- Job: shield the lower end of a harvester head's right pivot pin from stumps, stones and stems.
- Datum: pin axis, and the top face of the 15 mm deck.
- The deck edge runs round the pin at 66.4 mm radius, then straight back, 66.4 mm outboard, to 387 mm behind the axis.
- In front it meets the end of a 15 mm plate. That plate's face is 74.4 mm from the axis and slopes 32° across the head. It stops 12 mm short of the point nearest the axis, and its end runs from 70 mm below to 5 mm above datum.
- The pin's cap and bolt hang to 36 mm below datum.
- A knife hub turns above; stay under +20 mm.
- Knocks and scraping only, outdoors.
- 300 a year.

The guard has to continue the front plate without a ledge that would catch bark, and hide the bolt under the deck.

One strip does both. I make it from 8 mm S355: 66.4 mm deck radius plus 8 mm puts its outside at 74.4 mm, flush with the plate's face. The strip is 75 mm high, the same as the plate's end, so it reaches 70 mm below the deck top and covers the bolt head by 34 mm.

It measures about 549 mm in the flat, but is laser cut 599 mm long and given a single 122° bend. The extra 50 mm is at the front, where the finished flat is too short to bear on the brake's die, and is sawn off after bending. The inside radius is over eight times the thickness, which is gentle for this steel. A 12 mm flat remains in front of the bend for lining up with the plate, and 387 mm runs straight to the rear. It is welded along the deck edge and painted. A pressed guard would need a die for only 300 pieces.

The model, in CadQuery:

```python
"""Deck rim, drawn with its front flat on the XY plane.

x runs along the strip from the front plate's end, and y is up, with the deck's top face at y = 200.
The pin axis is parallel to y, at x = 12.3, z = -66.4.
"""

from math import atan2, cos, degrees, dist, radians, sin, tan
import cadquery as cq

SPINE_T, TROUGH_X, TROUGH_R, WING = 15, 125, 200, 32  # the front plate is flat in the middle and rolled forward into two wings
SKIN_T = 8
REAR_Y = 375
PIVOT = (342, -12)


def toward(r, angle, about=(0, 0)):
    return (about[0] + r * cos(radians(angle)), about[1] + r * sin(radians(angle)))


def heading(a, b):
    return degrees(atan2(b[1] - a[1], b[0] - a[0]))


def k_factor(r, t):
    return 0.38 if r <= t else 0.43 if r <= 3 * t else 0.5


def allowance(angle, r, t):
    return radians(abs(angle)) * (r + k_factor(r, t) * t)


def crossing(a, way_a, b, way_b):
    return toward(dist(a, b) * sin(radians(way_b - heading(a, b))) / sin(radians(way_b - way_a)), way_a, a)


ROLL_END = TROUGH_X + allowance(WING, TROUGH_R, SPINE_T)  # measured in the flat


def wing(s):
    """The point of the plan that lies s along the right wing of the front plate."""
    return toward(s - ROLL_END, -WING, toward(TROUGH_R, 90 - WING, (TROUGH_X, -TROUGH_R)))


TANGENT = crossing(wing(ROLL_END), -WING, PIVOT, 90 - WING)
RIM_R = round(dist(TANGENT, PIVOT) - SKIN_T, 1)  # inside the rims that guard the pivots
RIM_CORNER = toward(RIM_R / cos(radians(45 + WING / 2)), -45 - WING / 2, PIVOT)
WING_END = round(ROLL_END + dist(wing(ROLL_END), TANGENT)) - 12
RIM_START = crossing(RIM_CORNER, -WING, wing(WING_END), 90 - WING)


def rim_strip(rear, low, high):
    """The bent strip: a front flat, a round bend about the pin axis, and a rear flat."""
    turn = 90 + WING
    front = dist(RIM_START, RIM_CORNER) - RIM_R * tan(radians(turn / 2))
    pin = (front, -RIM_R)
    outer_r = RIM_R + SKIN_T
    inner_end, outer_end = toward(RIM_R, 90 - turn, pin), toward(outer_r, 90 - turn, pin)
    straight = rear - PIVOT[1]
    return (
        cq.Workplane("XZ", origin=(0, low, 0))
        .moveTo(0, 0)
        .lineTo(front, 0)
        .threePointArc(toward(RIM_R, 90 - turn / 2, pin), inner_end)
        .lineTo(*toward(straight, -turn, inner_end))
        .lineTo(*toward(straight, -turn, outer_end))
        .lineTo(*outer_end)
        .threePointArc(toward(outer_r, 90 - turn / 2, pin), (front, SKIN_T))
        .lineTo(0, SKIN_T)
        .close()
        .extrude(low - high)
    )


result = rim_strip(REAR_Y, 130, 205)
```
